A conductor takes one 400 V phase from the foil coil of an indoor dry-type transformer to the site's busbar. Heights z are from the floor, y from the coil's axis.

- Current: 1,443 A, and 1,732 A for several hours.
- The last foil turn feeds it on a flat at y 172, z 365 to 965.
- An insulating cylinder of radius 193 surrounds the coil up to z 1,032. A return bar crosses above, its underside at z 1,060. Both bars get 2.5 mm of tape.
- An M10 insulator at z 1,234 supports it, its face at y 336.35 under up to two 2.5 mm washers. The coil may stand 2.5 mm off.
- Site busbar: 80 mm wide, four 13.5 mm holes on a 40 mm square, 20 mm from the end; top below z 1,550.
- Fault: 500 N sideways at z 1,335; lashings take 2 kN outward.
- Windings reach 165 °C.
- 900 a year.

One copper bar runs from foil to busbar, so there is no bolted joint in the hot space above the coil. It is 80 x 10 mm: the width matches the busbar, and 1,443 A / 797 mm² gives 1.8 A/mm².

The bar lies along all 600 mm of the foil's edge-to-edge width, then is bent flatwise twice. Its level part is centred at z 1,044. Once taped, it lies 4.5 mm above the cylinder's rim, with just over 1 mm left at the bend, and 6 mm below the taped return bar.

The upright leg ends at z 1,375. The busbar's 80 mm lap then stops 61 mm above the insulator's bolt and leaves its head free. That bolt passes a 15 mm hole, which gives an M10 bolt 2.5 mm each way for a coil that stands off its place.

The sideways fault force bends the leg the stiff way. At the insulator's bolt, 500 N × 101 mm / 10,600 mm³ is 5 MPa. The bar is tinned to keep the bolted faces from oxidising.

CAD program (CadQuery, mm):

```python
"""Phase bar."""

import cadquery as cq

LARGE_WASHER = {10: (30, 2.5), 12: (37, 3)}  # ISO 7093: outside, thickness
CLEAR = {4: 4.5, 6: 6.6, 8: 9, 10: 11, 12: 13.5, 16: 18}
CHANNEL_W = 70
WEB_Y = 130
TIP_Y = WEB_Y + CHANNEL_W
PLATE_T = 6.35
COIL_Z, COIL_H = 325, 680
LV_TUBE_R = (135, 140)
INNER_PACK_R = (150, 162)
OUTER_PACK_R = (172, 182)
FOIL_W = 600
COLLAR_H = (COIL_H - FOIL_W) / 2
DUCT = INNER_PACK_R[0] - LV_TUBE_R[1]
BAR_W, BAR_T, BAR_EDGE_R, BAR_R = 80, 10, 2, 20
FLOAT_HOLE = {10: 15, 12: 17}  # a bar that is fast to its coil may stand 2.5 off its bolts
BAR_HOLES, BAR_EDGE = 40, 20  # bar end 80: four holes of 13.5 on a square of 40, 20 from the end
PHASE_BAR_Y = OUTER_PACK_R[1] - DUCT + BAR_T / 2
PHASE_BAR_Z = 1044
PHASE_BAR_TOP = 1375
PACKING_T = LARGE_WASHER[10][1]  # between a bar and its insulator: none, one or two washers, as the bar stands
SEAT_Y = TIP_Y + PLATE_T
STANDOFF_Z = 1234
STANDOFF_L = 130


def upright(y):
    """The x-z plane at y; its normal points to the front."""
    return cq.Workplane("XZ", origin=(0, y, 0))


def bar_way(crank, foot, top):
    y_coil, z_cross, y_out = crank
    return (
        cq.Workplane("YZ")
        .moveTo(y_coil, foot)
        .lineTo(y_coil, z_cross - BAR_R)
        .tangentArcPoint((y_coil + BAR_R, z_cross), relative=False)
        .lineTo(y_out - BAR_R, z_cross)
        .tangentArcPoint((y_out, z_cross + BAR_R), relative=False)
        .lineTo(y_out, top)
    )


def lead_bar(crank, top, hole, support=None):
    """Runs up the whole foil, out over the insulating cylinder's rim and up to a bar end 80."""
    foot = COIL_Z + COLLAR_H
    section = cq.Sketch().rect(BAR_W, BAR_T).vertices().fillet(BAR_EDGE_R)
    bar = (
        cq.Workplane("XY", origin=(0, crank[0], foot))
        .placeSketch(section)
        .sweep(bar_way(crank, foot, top))
    )
    bar = bar.cut(
        upright(crank[2])
        .center(0, top - BAR_EDGE - BAR_HOLES / 2)
        .rarray(BAR_HOLES, BAR_HOLES, 2, 2)
        .circle(hole / 2)
        .extrude(BAR_T, both=True)
    )
    if support:
        bar = bar.cut(
            upright(crank[2])
            .center(0, support)
            .circle(FLOAT_HOLE[10] / 2)
            .extrude(BAR_T, both=True)
        )
    return bar


PHASE_FACE_Y = SEAT_Y + STANDOFF_L + PACKING_T  # drawn on one packing washer, the middle of none to two
PHASE_CRANK = (PHASE_BAR_Y, PHASE_BAR_Z, PHASE_FACE_Y + BAR_T / 2)
PHASE_BAR = (PHASE_CRANK, PHASE_BAR_TOP, CLEAR[12], STANDOFF_Z)

result = lead_bar(*PHASE_BAR)
```
